Each drive wheel of a small robot turns on a fixed 17 mm axle, which lies in a half-round seat on the underside of an aluminium block, with a flat facing down 6.5 mm below the axle's centre. This part holds the axle up in the seat and stops it turning against 12 N m of motor torque. The block is 40 mm wide along the axle and has a recess 52 mm long across it, open below, whose roof is 5.5 mm and mouth 23 mm under the axle's centre; four M6 threads, 15 mm deep, go up from the roof at ±12 mm along and ±17 mm across. A technician must free the wheel from underneath; 400 a year.

A plain bar does this job: 40 x 50 x 12 mm of 6061 aluminium, sawn from flat stock, with four 6.6 mm holes drilled in a jig.

It bears on the axle's flat and stays 1 mm short of the recess's roof, so all the screw force reaches the axle. The flat is 11 mm wide. Torque of 12 N m at its edge, 5.5 mm out, makes 2.2 kN, of which the nearer two of the four M6 screws take about 720 N each.

Tightening is the harder case. At 4 kN a screw, two screws act 11.5 mm outside the flat's edge with 92 N m, or 96 MPa in a 12 mm bar. At 8 mm it would be 216 MPa, too near yield.

The length of 50 mm leaves 1 mm at each end of the recess, so the bar drops out when the screws are gone.

The part in build123d (millimetres):

```python
"""Axle clamp. Bears on the axle's flat, and draws the axle up into its seat.
x runs along the axle; z = 0 is the bar's upper face, on the flat, 6.5 below the axle's centre."""

from build123d import *

def grid(x, y, centre=(0, 0)):
    return [(centre[0] + i * x, centre[1] + j * y) for i in (1, -1) for j in (-1, 1)]


HANGING = (Align.CENTER, Align.CENTER, Align.MAX)
CLEAR = {3: 3.4, 4: 4.5, 5: 5.5, 6: 6.6, 8: 9}
SLIDE_W = 40
CLAMP_L = 50
CLAMP_T = 12
CLAMP_SCREWS = grid(12, 17)

with BuildPart() as clamp:
    Box(SLIDE_W, CLAMP_L, CLAMP_T, align=HANGING)
    with Locations(*CLAMP_SCREWS):
        Hole(CLEAR[6] / 2)

result = clamp.part
```
